- Drive body under a vacuum slit valve: two cylinders, stem guides, lock and air passages.
- Datum: top face, midway between two 16 mm stems, 130 mm apart, stroke 53 mm down.
- Bonnet on top: M5 screws at ±86.5 x ±17.5 mm. Its 34 mm cups reach 34.5 mm down round the stems. Under it sit two thumb screws with 16 mm heads, at ±36.5 mm and 16 mm before the stems, turned by fingers from the front.
- On each stem: sleeve 18 x 15 mm, top 33 mm down; gland 25 x 24 mm, shoulder 160 mm down; 41 mm piston, 165 to 181 mm down when shut; cap on a 42 mm circlip.
- Yoke 152 x 24.5 x 20 mm, middle 67 mm down when shut. On its front a lock bar, 23 x 8 mm, reaches 154 mm down to the lock pin.
- Lock pin 163 mm down: 20 mm shank, 50 mm piston. Opening air reaches it first; its shank then feeds the cylinders.
- Left side: air ports 58 and 89 mm down, socket. Rear: reed switches. Covers front and rear.
- Air 6 bar, proof 10 bar; 1,100 N to shut the gate at 4.5 bar; 50 °C at work, 120 °C when the valve is baked.
- Room: 24.5 mm before the stems, 45.5 mm behind, 253 mm high.
- 400 a year.

Everything that guides a stem has to share its axis, so one block of 6061-T6 holds both cylinders, the gland and sleeve seats and the cup seats. It is gun-drilled, milled, honed and hard-anodised for the sliding seals.

The block is 48 mm thick, which keeps its front 0.5 mm inside the limit. Two 41.3 mm bores give 2,679 mm² × 0.45 MPa = 1,206 N. At the closing-air gallery the cylinder wall is 1.85 mm. At 10 bar it sees 1 MPa × 21.15 / 1.85 = 11 MPa. The gallery is wider than the bore, so the piston seal is not cut on the air port when the piston is fitted.

The window is 86 mm high; the yoke and its stroke need 73 mm. A 4 mm wall separates the yoke from the switches.

Five 4 mm drillings start from outside faces and are plugged. The opening riser leans 3°: it starts clear of a housing screw, and its cross-drilling passes 2 mm in front of the gland seat. Pockets between the cylinders save weight. The front one must stay: when the gate opens, the lock bar comes down into it, to 154 + 53 = 207 mm.

The part in CadQuery (millimetres):

```python
"""Housing. z counts up from the bottom face: the top face, the brief's datum, is at z = 253. The front is -y."""

import math
import cadquery as cq

STROKE, STEM_X = 53, 65
THICK = 48
THUMBS = [(s * 36.5, -16) for s in (-1, 1)]
HOUSING_SCREWS = [(s * 86.5, y) for s in (-1, 1) for y in (-17.5, 17.5)]
HOUSING_W, HOUSING_H, HOUSING_BEVEL = 187, 253, 1.5
VEE_W, VEE_H, VEE_R = 39, 31, 6.5
COVER_W, COVER_H, COVER_T, COVER_R, COVER_Z, COVER_PLAY = 178, 207, 1, 8, 108, 0.2
COVER_SCREWS = [(x, z) for x in (-82, 82) for z in (-96, 96)]
BORE, BORE_DEPTH, MOUTH, MOUTH_DEPTH = 41.3, 93, 42, 7.8  # 1 5/8 inch cylinders
CIRCLIP_Z, CIRCLIP_D, CIRCLIP_W = 4, 44.5, 1.85  # DIN 472 groove
WINDOW_W, WINDOW_Z0, WINDOW_Z1, WINDOW_R = 156, 118, 204, 8.5
WEB_Y0, WEB_Y1 = 12.7, 16.7  # wall between yoke and switches
CHANNEL_W, CHANNEL_Y = 28, -13.5  # room for the lock bar
WELL_W, WELL_Z0, WELL_Z1, TRAY_Z1 = 80, 22, 59, 93  # through well and shallow tray save weight; the lock bar comes down into the tray
HOLLOW, HOLLOW_Y, HOLLOW_DEPTH = (88, 24), 8.5, 45  # saves weight
AIR_D = 4
FEED_D = 2.5
PLUG_D = 5
PLUG_SINK = 5.8
CROSS_Y, OPEN_Z, CLOSE_Z = -0.5, 90, 17  # from cylinder to cylinder
CLOSE_RISER, OPEN_RISER, RISER_LEAN = (-88.5, 11.5), (-85, -8.5), 3  # the opening one leans to pass the gland
SUPPLY_X, SUPPLY_Z = -20, 99  # where opening air enters the lock cylinder
GALLERY_D, GALLERY_W, GALLERY_RAMP = 42.3, 5, 1.5  # the piston seal passes the closing ports free
SCALLOP_D, SCALLOP_W = 20, 3  # joins riser and gallery
VENT_X, VENT_D = 52, 4  # the bellows breathe into the window
DUCT, DUCT_W = [(-70, 128), (-84, 108), (-84, 25)], 5.2  # for the switch leads
OUTLET_Y, OUTLET_L, OUTLET_W, OUTLET_DEPTH = 17, 11, 4.2, 10.5
CUP_OD = 34
CUP_DROP = 34.5
CUP_SEAT_D, CUP_SEAT_DEPTH = CUP_OD + 0.1, CUP_DROP + 1  # the cups centre the housing on the bonnet
BUSH_OD = 18
GLAND_SEAT = 25
KEEP_GROOVE = (21, 14.9, 4.2)
GLAND_MOUTH = 26.6  # lead-in for the O-ring
YOKE_FRONT = -14
YOKE_Z = 186
LOCK_BORE = 50
LOCK_MOUTH = 51.2
LOCK_GUIDE = 20
LOCK_L = 29
LOCK_HEAD_T = 5.5
LOCK_BOSS_T = 0.5
LOCK_STROKE, TAKE_UP = 5.5, 2.5  # out, and further in as the seal sets or the body grows
SPOOL_RING_YS, SPOOL_RING_D, SPOOL_RING_W = (CROSS_Y - 4.2, CROSS_Y + 4.2), 23.1, 2.4
FLUTE_D, VENT_FLUTE_L, FEED_FLUTE_L = 3, 6.8, 2
LOCK_CAP_W = 72
LOCK_CAP_H = 54
LOCK_SCREWS = [(x, z) for x in (-28, 28) for z in (-18, 18)]
MAGNET_Z = -5
SWITCH_X = 57
SWITCH_W = 7
SWITCH_PITCH = 14
SWITCH_BEYOND = 13
BAY_W, BAY_Z0, BAY_Z1 = 24, 99, 210
PAD_Z = 179.5
PAD_SCREW_Z = 27
PORTS = [(-10.5, 15.5), (10.5, -15.5)]  # open, close
BASE_Z = 27.5
BASE_SCREWS = [(y, z) for y in (-16.5, 16.5) for z in (-14.2, 14.2)]
SIDE, FACE = HOUSING_W / 2, THICK / 2
COVER_Y = FACE - COVER_T
LOCK_Y, LOCK_SHANK = YOKE_FRONT, LOCK_L - LOCK_HEAD_T - LOCK_BOSS_T
SPRING_L = LOCK_L + LOCK_STROKE
LOCK_FLOOR, LOCK_CAP_Y = LOCK_Y + LOCK_SHANK - TAKE_UP, LOCK_Y + SPRING_L
VENT_FLUTE, FEED_FLUTES = (0, OPEN_Z + LOCK_GUIDE / 2), [(s * LOCK_GUIDE / 2, OPEN_Z) for s in (-1, 1)]
SUPPLY_Y = OPEN_RISER[1] - (HOUSING_H - SUPPLY_Z) * math.tan(math.radians(RISER_LEAN))
SCALLOP = cq.Vector(CLOSE_RISER) + (cq.Vector(-STEM_X, 0) - cq.Vector(CLOSE_RISER)).normalized() * (SCALLOP_D / 2)
KEEP_Z = BORE_DEPTH + KEEP_GROOVE[1] + KEEP_GROOVE[2] / 2
STEMS = (-STEM_X, STEM_X)
SWITCH_ZS = (YOKE_Z + MAGNET_Z - STROKE - SWITCH_BEYOND, YOKE_Z + MAGNET_Z + SWITCH_BEYOND)
SWITCH_SCREWS = [(SWITCH_X + side * SWITCH_W, z + s * SWITCH_PITCH / 2) for side, z in zip((-1, 1), SWITCH_ZS) for s in (-1, 1)]
PITCH = {3: 0.5, 4: 0.7, 5: 0.8, 6: 1, 8: 1.25}
SINK_D = 8
CLIP_RELIEF, COVER_RELIEF = 5.4, 6.2  # countersinks beneath, so that the heads clamp the sheet
HOUSING_TAP = (5, 12)
COVER_TAP, PAD_TAP, BASE_TAP, SWITCH_TAP = (4, 6), (4, 10), (3, 6.5), (3, 5.5)
LOCK_TAP = (4, 11.5)
KEEP_TAP = (4, 12.5)


def front(x, y, z):
    return cq.Location((x, y, z), (90, 0, 0))


def back(x, y, z):
    return cq.Location((x, y, z), (-90, 0, 0))


def left(x, y, z):
    return cq.Location((x, y, z), (0, -90, 0))


def right(x, y, z):
    return cq.Location((x, y, z), (0, 90, 0))


def above(x, y, z):
    return cq.Location((x, y, z))


def below(x, y, z):
    return cq.Location((x, y, z), (180, 0, 0))


def upright(y):
    """Workplane (x, z) at depth y; it extrudes toward the front."""
    return cq.Workplane("XZ", origin=(0, y, 0))


DRILLINGS = [(cq.Location((*OPEN_RISER, HOUSING_H), (-RISER_LEAN, 0, 0)), HOUSING_H - SUPPLY_Z + 3),
             (below(*CLOSE_RISER, 0), PAD_Z + PORTS[1][1] + 3),
             (left(-SIDE, SUPPLY_Y, SUPPLY_Z), SIDE + SUPPLY_X + 2),
             *[(right(SIDE, CROSS_Y, z), SIDE + STEM_X - BORE / 2 + 2) for z in (OPEN_Z, CLOSE_Z)]]


def placed(tool, places):
    return cq.Workplane().newObject([tool.moved(place) for place in places])


def holes(places, d, depth):
    return placed(cq.Workplane().circle(d / 2).extrude(-depth).val(), places)


def tapped(places, d, length):
    drill = (
        cq.Workplane().circle(d / 2).extrude(-length)
        .faces("<Z").workplane().circle((d - PITCH[d]) / 2).extrude(2 * PITCH[d])
    )
    return placed(drill.val(), places)


def lead_ins(places, mouth, d, length):
    return placed(cq.Solid.makeCone(mouth / 2, d / 2, length, dir=cq.Vector(0, 0, -1)), places)


def countersinks(places, d):
    return lead_ins(places, d, 2, d / 2 - 1)


def rounded(width, z0, z1, floor, way, radius=WINDOW_R, x=0):
    """Pocket from depth floor toward the front (way -1) or the back (way 1)."""
    return (
        upright(floor).center(x, (z0 + z1) / 2).rect(width, z1 - z0).extrude(-way * THICK)
        .edges("|Y").fillet(radius)
    )


def cover_recess(floor, way):
    half = COVER_H / 2 + COVER_PLAY
    return rounded(COVER_W + 2 * COVER_PLAY, COVER_Z - half, COVER_Z + half, floor, way, COVER_R + COVER_PLAY)


def finger_vee(x):
    return (
        cq.Workplane(origin=(x, VEE_W / 2 - FACE, HOUSING_H))
        .polyline([(0, 0), (-34, -34), (34, -34)]).close().extrude(-VEE_H)
        .edges("|Z").edges(">Y").fillet(VEE_R)
    )


def housing_rooms():
    """Window for the yoke, channel for the lock bar, tray and well, seat of the lock's cap, bay for the switches."""
    return (rounded(WINDOW_W, WINDOW_Z0, WINDOW_Z1, WEB_Y0, -1), rounded(WINDOW_W, WINDOW_Z0, WINDOW_Z1, WEB_Y1, 1),
            rounded(CHANNEL_W, TRAY_Z1 - 10, WINDOW_Z0 + 10, CHANNEL_Y, -1),
            rounded(WELL_W, WELL_Z0, TRAY_Z1, CHANNEL_Y, -1), rounded(WELL_W, WELL_Z0, WELL_Z1, FACE, -1),
            rounded(LOCK_CAP_W + 1, OPEN_Z - LOCK_CAP_H / 2 - 0.5, WINDOW_Z0 + 10, LOCK_CAP_Y, 1),
            rounded(BAY_W, BAY_Z0, BAY_Z1, WEB_Y1, 1, 3.2, SWITCH_X))


housing = (
    cq.Workplane().box(HOUSING_W, THICK, HOUSING_H, centered=(True, True, False))
    .edges("|Z").chamfer(HOUSING_BEVEL)
)
for room in (cover_recess(-COVER_Y, -1), cover_recess(COVER_Y, 1), *housing_rooms()):
    housing = housing.cut(room)
for (x0, z0), (x1, z1) in zip(DUCT, DUCT[1:]):
    housing = housing.cut(
        upright(WEB_Y1).center((x0 + x1) / 2, (z0 + z1) / 2)
        .slot2D(math.hypot(x1 - x0, z1 - z0) + DUCT_W, DUCT_W, math.degrees(math.atan2(z1 - z0, x1 - x0)))
        .extrude(-FACE)
    )
housing = housing.cut(
    cq.Workplane("YZ", origin=(-SIDE, OUTLET_Y, BASE_Z)).slot2D(OUTLET_L, OUTLET_W, 90).extrude(OUTLET_DEPTH)
)
for x, _ in THUMBS:
    housing = housing.cut(finger_vee(x))
housing = housing.cut(
    cq.Workplane(origin=(0, HOLLOW_Y, HOUSING_H)).rect(*HOLLOW).extrude(-HOLLOW_DEPTH)
    .edges("|Z").fillet(WINDOW_R)
)
housing = housing.cut(tapped([above(x, y, HOUSING_H) for x, y in HOUSING_SCREWS], *HOUSING_TAP))

# Cylinders and guides
for d, depth in ((MOUTH, MOUTH_DEPTH), (BORE, BORE_DEPTH), (GLAND_SEAT, WINDOW_Z0 + WINDOW_R), (BUSH_OD, HOUSING_H)):
    housing = housing.cut(holes([below(x, 0, 0) for x in STEMS], d, depth))
housing = (
    housing
    .cut(holes([below(x, 0, CIRCLIP_Z) for x in STEMS], CIRCLIP_D, CIRCLIP_W))
    .cut(countersinks([below(x, 0, MOUTH_DEPTH) for x in STEMS], MOUTH))
    .cut(holes([below(x, 0, CLOSE_Z - GALLERY_W / 2) for x in STEMS], GALLERY_D, GALLERY_W))
    .cut(lead_ins([below(x, 0, CLOSE_Z + GALLERY_W / 2) for x in STEMS], GALLERY_D, BORE, GALLERY_RAMP))
    .cut(countersinks([below(x, 0, BORE_DEPTH) for x in STEMS], GLAND_MOUTH))
    .cut(tapped([front(x, -COVER_Y, KEEP_Z) for x in STEMS], *KEEP_TAP))
    .cut(countersinks([front(x, -COVER_Y, KEEP_Z) for x in STEMS], SINK_D))
    .cut(holes([above(x, 0, HOUSING_H) for x in STEMS], CUP_SEAT_D, CUP_SEAT_DEPTH))
    .cut(holes([above(s * VENT_X, 0, HOUSING_H) for s in (-1, 1)], VENT_D, HOUSING_H - WINDOW_Z1))
)

# Lock cylinder and sequence valve
lock_screws = [back(x, LOCK_CAP_Y, OPEN_Z + z) for x, z in LOCK_SCREWS]
housing = (
    housing
    .cut(holes([back(0, FACE, OPEN_Z)], LOCK_BORE, FACE - LOCK_FLOOR))
    .cut(lead_ins([back(0, LOCK_CAP_Y, OPEN_Z)], LOCK_MOUTH, LOCK_BORE,
                  (LOCK_MOUTH - LOCK_BORE) / 2 / math.tan(math.radians(30))))
    .cut(holes([back(0, FACE, OPEN_Z)], LOCK_GUIDE, THICK))
    .cut(holes([back(0, y + SPOOL_RING_W / 2, OPEN_Z) for y in SPOOL_RING_YS], SPOOL_RING_D, SPOOL_RING_W))
    .cut(holes([front(VENT_FLUTE[0], CHANNEL_Y, VENT_FLUTE[1])], FLUTE_D, VENT_FLUTE_L))
    .cut(holes([back(x, LOCK_FLOOR, z) for x, z in FEED_FLUTES], FLUTE_D, FEED_FLUTE_L))
    .cut(tapped(lock_screws, *LOCK_TAP))
    .cut(countersinks(lock_screws, CLIP_RELIEF))
)

# Air passages
for mouth, depth in DRILLINGS:
    housing = housing.cut(holes([mouth], AIR_D, depth))
    housing = housing.cut(holes([mouth * cq.Location((0, 0, 1))], PLUG_D, PLUG_SINK + 1))
housing = (
    housing
    .cut(holes([above(SCALLOP.x, SCALLOP.y, CLOSE_Z + GALLERY_W / 2)], SCALLOP_D, SCALLOP_W))
    .cut(holes([back(SUPPLY_X, LOCK_FLOOR, SUPPLY_Z)], AIR_D, LOCK_FLOOR - SUPPLY_Y + 1))
)
for (y, z), (x, _) in zip(PORTS, (OPEN_RISER, CLOSE_RISER)):
    housing = housing.cut(holes([left(-SIDE, y, PAD_Z + z)], FEED_D, SIDE + x))

# Covers, switches, pad and connector
screws = [face(x, y, COVER_Z + z) for face, y in ((front, -COVER_Y), (back, COVER_Y)) for x, z in COVER_SCREWS]
housing = (
    housing
    .cut(tapped(screws, *COVER_TAP))
    .cut(countersinks(screws, COVER_RELIEF))
    .cut(tapped([back(x, WEB_Y1, z) for x, z in SWITCH_SCREWS], *SWITCH_TAP))
    .cut(tapped([left(-SIDE, 0, PAD_Z + s * PAD_SCREW_Z) for s in (-1, 1)], *PAD_TAP))
    .cut(tapped([left(-SIDE, y, BASE_Z + z) for y, z in BASE_SCREWS], *BASE_TAP))
)

result = housing
```
